A small servo needs an output disc to which pupils screw an arm or a head made of 2 mm sheet.

Take the end of the servo's spline as zero, positive away from the servo. The spline has 21 teeth, 4.8 mm over the tips and 4.3 mm at the roots, and a central M2 thread. The servo's fixed collar, 12 mm across, ends at -3.5 mm. The sheet's near face lies at +5.5 mm. It has an 8 mm hole on the axis, and two M3 screws pass through it 8 mm to either side. They reach 8 mm past that face toward the servo, and are taken in and out every lesson.

The servo stalls at 0.25 N m. The disc is the only link between arm and servo, and the yearly need is 6,000.

Fine spline teeth need a stiff, strong plastic, so I mould the horn in glass-filled nylon.

The hub takes 3 mm of spline and stops 0.5 mm above the servo's collar. At stall the teeth carry 250/2.3 = 109 N. Spread over 21 teeth, 0.25 mm high and 3 mm long, that is about 7 MPa. The wall round them is about 2 mm thick.

The disc is 24 mm across, enough to surround the two screws. Each screw runs into a brass insert in its own boss, because a plastic thread would wear out. The hole goes on through the boss, so the long screws don't bottom. At stall each screw takes 250/16 = 16 N sideways.

A 7.7 mm spigot, 1.7 mm high, centres the sheet and stays below its far face. The M2 screw's head sits in a well inside it. The underside is hollow, with a 1.8 mm rim and face and two crossing 1.2 mm ribs, so that it cools evenly.

The part in CadQuery (millimetres):

```python
"""Horn. z points away from the servo; the end of the spline, the brief's zero, lies at z = 14.5."""

import math
import cadquery as cq

GRID = 8
PILOT_D = 7.7  # spigots that sit in a large hole
PILOT_H = 1.7
ROOT_R = 0.6  # inside corners of the mouldings
SPLINE_D, SPLINE_ROOT_D, SPLINE_TEETH, SPLINE_TOP = 4.8, 4.3, 21, 14.5
HORN_D, HORN_BOTTOM, HORN_TOP = 24, 13.5, 20
HORN_HUB_D, HORN_HUB_BOTTOM = 9, 11.5
HORN_WALL, HORN_RIB_T, HORN_BOSS_D = 1.8, 1.2, 7.2
HORN_SCREW_Z, HORN_SCREW_WELL = 16.2, 4.8
INSERT_D, INSERT_L = 4, 4  # M3 heat-set insert
M3_CLEAR = 3.3
SIDES = (1, -1)


def polar(r, degrees, about=(0, 0)):
    return about[0] + r * math.cos(math.radians(degrees)), about[1] + r * math.sin(math.radians(degrees))


def spline(play):
    return [polar((SPLINE_ROOT_D if k % 2 else SPLINE_D) / 2 + play, 180 * k / SPLINE_TEETH) for k in range(2 * SPLINE_TEETH)]


def cone(bottom_r, top_r, bottom, top, at=(0, 0)):
    return cq.Workplane(obj=cq.Solid.makeCone(bottom_r, top_r, top - bottom, cq.Vector(at[0], at[1], bottom)))


HORN_SCREWS = [(s * GRID, 0) for s in SIDES]

web = HORN_TOP - HORN_WALL
horn = cone(HORN_D / 2, HORN_D / 2 - 0.1, HORN_BOTTOM, HORN_TOP).faces(">Z").edges().fillet(0.6)
cavity = (
    cone(HORN_D / 2 - HORN_WALL, HORN_D / 2 - HORN_WALL - 0.1, HORN_BOTTOM, web)
    .faces(">Z").edges().fillet(ROOT_R)
)
horn = horn.cut(cavity)

# hub and screw bosses
horn = horn.union(cone(HORN_HUB_D / 2 - 0.1, HORN_HUB_D / 2, HORN_HUB_BOTTOM, web))
for screw in HORN_SCREWS:
    horn = horn.union(cone(HORN_BOSS_D / 2, HORN_BOSS_D / 2 + 0.1, HORN_BOTTOM, web, screw))

# ribs, drafted downwards from the web
rib = (
    cq.Workplane(cq.Plane((0, 0, web), (1, 0, 0), (0, 0, -1)))
    .rect(HORN_D - HORN_WALL, HORN_RIB_T)
    .extrude(web - HORN_BOTTOM - 0.5, taper=1)
)
for angle in (60, 120):
    horn = horn.union(rib.rotate((0, 0, 0), (0, 0, 1), angle))

pilot = (
    cq.Workplane("XY", origin=(0, 0, HORN_TOP))
    .circle(PILOT_D / 2)
    .extrude(PILOT_H)
    .faces(">Z").edges().chamfer(0.3)
)
horn = horn.union(pilot)

horn = (
    horn.copyWorkplane(cq.Workplane("XY", origin=(0, 0, HORN_TOP)))
    .pushPoints(HORN_SCREWS)
    .cboreHole(M3_CLEAR, INSERT_D, INSERT_L + 0.5)
)

# horn screw and servo spline
horn = horn.cut(cone(HORN_SCREW_WELL / 2, HORN_SCREW_WELL / 2 + 0.1, HORN_SCREW_Z, HORN_TOP + PILOT_H))
horn = horn.cut(cq.Workplane("XY", origin=(0, 0, SPLINE_TOP)).circle(1.1).extrude(HORN_SCREW_Z - SPLINE_TOP))
horn = horn.cut(
    cq.Workplane("XY", origin=(0, 0, HORN_HUB_BOTTOM))
    .polyline(spline(0.02))
    .close()
    .extrude(SPLINE_TOP - HORN_HUB_BOTTOM)
)

result = horn
```
